In a robot vacuum the fan blows up into an exhaust duct, and the joint between them must not leak dusty air into the electronics. Both faces are flat and parallel with concentric 20 mm holes; the fan's face lies 2.8 mm from the duct's, give or take 0.5 mm, and its land is 26 mm across. The fan sits on rubber mounts and trembles at 30,000 rpm. The two faces meet only when the housing is closed, out of sight, and 100,000 are needed a year.

Nobody can see or reach this joint as it closes, so the seal has to be in place beforehand and forgive some error. A self-adhesive foam ring on the duct does that. It is die-cut from sheet, which needs only a simple blade tool.

The ring is 4 mm thick. In the 2.8 mm gap it is squeezed by 30%. At the ends of the tolerance that becomes 18% and 43%, so it still touches at the widest gap and is not crushed flat at the narrowest.

The hole is 20 mm, like the ports, so no edge stands in the air stream. The outside is 28 mm, which covers the fan's 26 mm land with 1 mm to spare for misalignment. Foam also lets the fan tremble on its mounts, where a stiff gasket would carry the noise into the duct.

CAD program (CadQuery, mm):

```python
"""Exhaust seal."""

import cadquery as cq

EXHAUST_D = 20
SEAL_T = 4  # foam, squeezed by 18 to 43% within the tolerance of the gap

result = cq.Workplane("XY").circle((EXHAUST_D + 8) / 2).circle(EXHAUST_D / 2).extrude(SEAL_T)
```
